- Carries the light of three lamps to the front of a drone's nose: one bar and a glowing outline round two eyes.
- x right, y forward, z up, in mm from the floor under the rotors' middle.
- The nose face is 3 mm deep along y. In plan its front has corners at (±11, 125.8), rounded to radius 40, and (±22.5, 122), rounded to radius 3, and runs on to (±43.7, 99).
- Bar opening: 32 x 3.6, corner radius 1.5, middle at x 0, z 92.5.
- Eye openings, right side (x, z), mirrored on the left: (38.5, 87.5), (27.5, 92.3), (24, 87.5), (33, 75), (38.5, 80), corner radius 2. All openings widen rearward by 1° a side; the bar's has its stated size at y 124.6, the eyes' at y 110.
- A dark window 1.6 deep lies flush in each eye, its edge 2.05 inside the opening's.
- Lamps at x 0 and ±21, y 108.5, z 91.2, shining forward.
- No load beyond handling; 30,000 a year.

One clear piece can serve all three openings, which saves two parts and keeps bar and eyes aligned. Polycarbonate carries the light and stands knocks; it is tinted blue and injection moulded toward the nose.

Three plugs fill the openings with 0.1 mm of gap and stand 0.3 mm proud, so the edges catch the eye. Their 1° taper matches the openings and releases them from the mould.

Behind the nose face a flange 1.6 mm deep joins the plugs. It overlaps the openings' edges, which gives a surface for adhesive and stops the guide from being pushed out forward. Its middle strip passes in front of the lamps.

Each eye has a pocket, 1.6 mm below the nose's surface, for the dark window. Round it a ring about 1.9 mm wide remains, and that is what should glow. The three lamps alone leave its outer half, beyond about x ±30, nearly dark: there the guide's rear lies up to 8 mm behind them, and light that enters a clear plate by its broad face passes through instead of running along it. Each eye therefore needs a further lamp of the same kind behind it, shining forward from x ±33, y 92, z 85. From there the whole ring lies within 50° of straight ahead, inside the 60° of an ordinary LED, and the lamp's board, 9 mm wide and 6 high, clears the gimbal's damping plate. The upper shell's designer is asked for a rib to carry each lamp, 4.4 mm wide, from the roof down to z 82 and with its front at y 92. The wiring's designer is asked for two wires to join each to the circuit of the three.

The mould gives the guide's whole rear a matt texture, spark-eroded to about Ra 3 µm, which scatters the light over bar and rings. Through a clear rear each lamp would show only as a point, and from ahead the ones behind the eyes would be hidden by the dark windows while the rings stayed dark.

CAD program (build123d, mm):

```python
"""Light guide."""

import math
from functools import cache
from build123d import *

DRAFT = 0.6
NOSE_HALF = 41.7
NOSE = [(NOSE_HALF + 2, 99), (22.5, 122, 3), (11, 125.8, 40)]
TRIM_DEPTH = 3
EYE = [(38.5, 87.5, 2), (27.5, 92.3, 2), (24, 87.5, 2), (33, 75, 2), (38.5, 80, 2)]  # x, z
EYE_RING, GUIDE_T = 2, 1.6
LIGHT_BAR, LIGHT_BAR_Z = (32, 3.6), 92.5
SUB, CUT_TO = Mode.SUBTRACT, Mode.INTERSECT
PLANES = {"x": lambda at: Plane.YZ.offset(at), "y": lambda at: Plane.XZ.offset(-at), "z": lambda at: Plane.XY.offset(at)}


def slope(degrees):
    return math.tan(math.radians(degrees))


def both(half):
    """An outline from its right half."""
    return [*half, *[(-p[0], *p[1:]) for p in reversed(half)]]


def rect(u0, u1, v0, v1, r=0):
    return [(u0, v0, r), (u1, v0, r), (u1, v1, r), (u0, v1, r)]


def outline_edges(points, plane, inset):
    """Lines and arcs round the points, with their corner radii, moved inward by inset."""
    spots = [Vector(p[0], p[1]) for p in points]
    turn = math.copysign(1, sum(a.cross(b).Z for a, b in zip(spots, spots[1:] + spots[:1])))
    corners = []
    for k, (spot, point) in enumerate(zip(spots, points)):
        a, b = (spot - spots[k - 1]).normalized(), (spots[(k + 1) % len(spots)] - spot).normalized()
        na, nb = Vector(-a.Y, a.X) * turn, Vector(-b.Y, b.X) * turn
        tip = spot + (na + nb) * (inset / (1 + na.dot(nb)))
        if len(point) < 3 or not point[2]:
            corners.append([tip])
            continue
        radius = max(point[2] - inset * math.copysign(1, a.cross(b).Z * turn), 0.2)
        half = math.acos(a.dot(b)) / 2
        leg = radius * math.tan(half)
        corners.append([tip - a * leg, tip + (b - a).normalized() * radius * (1 / math.cos(half) - 1), tip + b * leg])
    edges = []
    for corner, following in zip(corners, corners[1:] + corners[:1]):
        if len(corner) == 3:
            edges.append(Edge.make_three_point_arc(*map(plane.from_local_coords, corner)))
        edges.append(Edge.make_line(*map(plane.from_local_coords, (corner[-1], following[0]))))
    return edges


def outline(points, plane=Plane.XY, inset=0.0):
    return Wire(outline_edges(points, plane, inset))


def wall_face(low, high):
    """The face between two edges: a plane or a cone where they allow it, else ruled."""
    a, b, c, d = low @ 0, low @ 1, high @ 1, high @ 0
    if low.geom_type == GeomType.LINE and abs((b - a).cross(d - a).normalized().dot(c - a)) < 1e-8:
        return Face(Wire.make_polygon([a, b, c, d]))
    if low.geom_type == GeomType.CIRCLE:
        normal = (a - low.arc_center).cross(low % 0).normalized()
        if (high.arc_center - low.arc_center).cross(normal).length < 1e-8 and (low % 0 - high % 0).length + (low % 1 - high % 1).length < 1e-8:
            return Face.revolve(Edge.make_line(a, d), math.degrees(low.length / low.radius), Axis(low.arc_center, normal))
    return Face.make_surface_from_curves(low, high)


def ruled(*rings):
    """The solid through rings of edges."""
    walls = [wall_face(*edges) for low, high in zip(rings, rings[1:]) for edges in zip(low, high)]
    return Solid(Shell([Face(Wire(rings[0])), *walls, Face(Wire(rings[-1]))]))


class Pad(BasePartObject):
    """An outline extruded along an axis from a to b, narrowing by its draft."""

    def __init__(self, points, a, b, axis="z", draft=DRAFT, inset=0.0, mode=Mode.ADD):
        start, end = PLANES[axis](a), PLANES[axis](b)
        if draft:
            solid = ruled(outline_edges(points, start, inset), outline_edges(points, end, inset + abs(b - a) * slope(draft)))
        else:
            solid = Solid.extrude(Face(outline(points, start, inset)), end.origin - start.origin)
        super().__init__(solid, mode=mode)


def pair(shape):
    """A right-hand body and its mirror image."""
    return [shape, shape.mirror(Plane.YZ)]


@cache
def behind_nose(depth):
    """All that lies more than depth behind the nose's face."""
    with BuildPart() as part:
        with Locations((0, -depth)):
            Pad(both([(60, -120), (60, 81.3), *NOSE]), 0, 130, draft=0)
    return part.part


@cache
def nose_slab(front, rear):
    with BuildPart() as part:
        add(behind_nose(front))
        add(behind_nose(rear), mode=SUB)
    return part.part


def eyes(inset, draft=1):
    return pair(Pad(EYE, 96, 130, "y", draft, inset - 14 * slope(draft), Mode.PRIVATE))


def light_bar(inset):
    w, h = LIGHT_BAR
    return Pad(rect(-w / 2, w / 2, LIGHT_BAR_Z - h / 2, LIGHT_BAR_Z + h / 2, 1.5), 116, 130, "y", 1, inset - 0.15, Mode.PRIVATE)


with BuildPart() as part:
    add([*eyes(0.1), light_bar(0.1)])
    add(nose_slab(-0.3, TRIM_DEPTH + 0.5), mode=CUT_TO)
    with BuildPart():
        Pad(both([(21, 95.4), (27.8, 93.2), (39.2, 88), (39.2, 79.8), (33, 74), (21.5, 89.6)]), 90, 130, "y", 0)
        add(nose_slab(TRIM_DEPTH, TRIM_DEPTH + GUIDE_T), mode=CUT_TO)  # its rear is matt from the mould, to scatter the lamps' light
    with BuildPart(mode=SUB):
        add(eyes(EYE_RING, 0))
        add(behind_nose(1.6), mode=SUB)

result = part.part
```
